The wearer of a hip exoskeleton has an emergency stop at the left side. It hangs on a frame tube, can be pressed there with one hand, and can be pulled off without tools, held and hung back. This part houses it.

- Frame tube: horizontal, 25 mm wide, 19 high, corners rounded to 2 mm.
- Button: 22 mm type to IEC 60947-5-1, pressed from above; panel hole 22.3 mm with a 3.2 mm key notch reaching 24.1 mm across.
- Contact block behind it: 37 mm across, ending 43 mm below the panel's top face.
- Lead: 6 mm, leaving toward the rear through an M12 gland, 36 mm below the panel's face; its lock nut is 5 mm thick.
- A flat lid closes the underside and must come off for wiring.
- The body, without what holds it to the tube, stays within 70 × 55 × 60 mm.
- Indoor use, five a year.

A box with an integral spring hook would need a complicated mould, and five a year would not pay for one. It is powder-printed in PA12, which is tough enough for a hook that flexes each time the stop is taken off.

The body is 60 × 46 mm and 49 high without its lid, with 2.5 mm walls and a 3 mm panel. Inside it is 41 mm wide, so the contact block has 2 mm a side. The button sits 37 mm from the rear wall's outer face, which leaves room for the gland's nut and the wires.

The hook is 24 mm wide with a 3 mm leg, and has 0.3 mm of play on the tube. A barb 0.95 mm high catches the tube's rounded lower edge. It slopes both ways, so it snaps on and also pulls off; I estimate 15 N, to be tested.

Two 8.5 mm posts in opposite corners take M3 heat-set inserts for the lid, clear of the round contact block.

CAD program (FreeCAD, mm):

```python
"""Stop case."""

import FreeCAD as App
import Part
from FreeCAD import Vector

INSERT_D = 4
TUBE_W = 25
TUBE_H = 19
SIDE_H = 185
TUBE_UNDER, TUBE_TOP = SIDE_H - TUBE_H / 2, SIDE_H + TUBE_H / 2
CASE_R = 4
CASE_WALL = 2.5
LID_T = 3
LID_BOSS = 8.5
STOP_H = 200
STOP_SIZE = (60, 46, 52)
STOP_AHEAD = 23
STOP_PANEL = 3
STOP_HOLE, STOP_KEY = 22.3, (3.2, 24.1)  # panel hole and key notch of IEC 60947-5-1
STOP_LEAD_DOWN = 36
STOP_SCREWS = [(x, s * (STOP_SIZE[1] / 2 - 4.5)) for x, s in ((STOP_AHEAD - 4.5, 1), (STOP_AHEAD - STOP_SIZE[0] + 4.5, -1))]
GLAND_THREAD = (12, 1.5)
HOOK_W, HOOK_T, HOOK_PLAY, HOOK_BARB = 24, 3, 0.3, 0.8  # the barb is a ramp both ways: a pull of some 15 N takes the stop into the hand

STOP_LEAD = Vector(STOP_AHEAD - STOP_SIZE[0], 0, -STOP_LEAD_DOWN)


def stop_block(inset, z, height):
    """A block with round upright edges, from z down."""
    corner = Vector(STOP_AHEAD - STOP_SIZE[0] + inset, -STOP_SIZE[1] / 2 + inset, z - height)
    block = Part.makeBox(STOP_SIZE[0] - 2 * inset, STOP_SIZE[1] - 2 * inset, height, corner)
    upright = [e for e in block.Edges if e.BoundBox.ZLength > height / 2]
    return block.makeFillet(CASE_R - inset, upright)


def round_corner(shape, radius, y, z):
    """Fillet the edge along x whose middle is at (0, y, z)."""
    middle = Vector(0, y, z)
    return shape.makeFillet(radius, [e for e in shape.Edges if e.CenterOfMass.distanceToPoint(middle) < 0.001])


rim, wall = LID_T - STOP_SIZE[2], -STOP_SIZE[1] / 2
leg, top, under, barb = wall - TUBE_W - HOOK_PLAY, TUBE_TOP - STOP_H, TUBE_UNDER - STOP_H, HOOK_BARB + HOOK_PLAY / 2

case = stop_block(0, 0, -rim).cut(stop_block(CASE_WALL, -STOP_PANEL, -rim))

corners = [(wall, 0), (leg - HOOK_T, 0), (leg - HOOK_T, under - 3), (leg, under - 3), (leg + barb, under - 0.6), (leg + barb, under + 0.3),
           (leg, under + 1.4), (leg, top), (wall, top)]
profile = Part.makePolygon([Vector(-HOOK_W / 2, y, z) for y, z in corners + corners[:1]])
hook = Part.Face(profile).extrude(Vector(HOOK_W, 0, 0))
hook = round_corner(hook, HOOK_T, leg - HOOK_T, 0)
hook = round_corner(hook, 1, leg, top)

bosses = [Part.makeCylinder(LID_BOSS / 2, -rim, Vector(x, y, rim)) for x, y in STOP_SCREWS]
piece = case.multiFuse([hook] + bosses).removeSplitter()

holes = [Part.makeCylinder(INSERT_D / 2, 7, Vector(x, y, rim)) for x, y in STOP_SCREWS]
holes.append(Part.makeCylinder(STOP_HOLE / 2, STOP_PANEL, Vector(0, 0, -STOP_PANEL)))
holes.append(Part.makeBox(STOP_KEY[1] - STOP_HOLE / 2, STOP_KEY[0], STOP_PANEL, Vector(0, -STOP_KEY[0] / 2, -STOP_PANEL)))
holes.append(Part.makeCylinder((GLAND_THREAD[0] + 0.2) / 2, CASE_WALL, STOP_LEAD, Vector(1, 0, 0)))
for hole in holes:
    piece = piece.cut(hole)

result = piece.removeSplitter()
Part.show(result)
```
